A film-thickness sensor enters a vacuum chamber through a short side port. This part joins the port's flange to the chamber wall.

Measured outward from the chamber's upright axis, along the port:

- Chamber wall: bore radius 157.5, outside radius 160, with a round hole of 38.3.
- Flange: a weld socket of 38.2, 4 deep, whose floor is at 181.3.
- The sensor's head must pass through. Seen along the port it is a centred rectangle of 28 x 16.
- Both joints are welded and vacuum-tight; the wall's joint should be welded from inside.
- Load: 1 bar from outside and a 0.5 kg sensor. Bake-out at 120 °C.
- Yearly need: 40.

Hole and socket call for a 38 mm tube, which leaves the wall and the inner end to choose. The head's diagonal is √(28² + 16²) = 32.2 mm. A wall of 1.5 mm gives a 35 mm bore and 1.4 mm of clearance all round; 2.5 mm would leave only 0.4. Air pressure stresses the wall by just 0.101 x 19/1.5 = 1.3 MPa.

The tube is 304, like common chamber steel, and is sawn square at both ends to 26.3 mm. No coping is needed. The inner end stands at radius 155, while the curved wall is at 157.5 in the middle of the hole and 156.4 at its sides. So the tube stands proud by 1.4 to 2.5 mm everywhere, and that edge takes the inside weld. It is electropolished for the vacuum.

The model, in CadQuery:

```python
"""Sensor tube. z = 0 is its inner end, 155 from the chamber's axis; z runs outward along the port."""

import cadquery as cq

CF = {16: (34, 7.5, 6, 4, 4.4, 27, 21.4, 18.3), 40: (70, 12.7, 6, 6, 6.7, 58.7, 48.3, 41.9), 100: (152, 20, 16, 8, 8.4, 130.3, 120.6, 115.3)}
SOCKET = 4
SENSOR_FACE = 190
SENSOR_TUBE = 38
PORT_START = 155  # where the small side ports end inside

d = SENSOR_TUBE
clear = SENSOR_TUBE - 3
length = SENSOR_FACE - CF[40][1] + SOCKET - PORT_START

result = cq.Workplane("XY").circle(d / 2).circle(clear / 2).extrude(length)
```
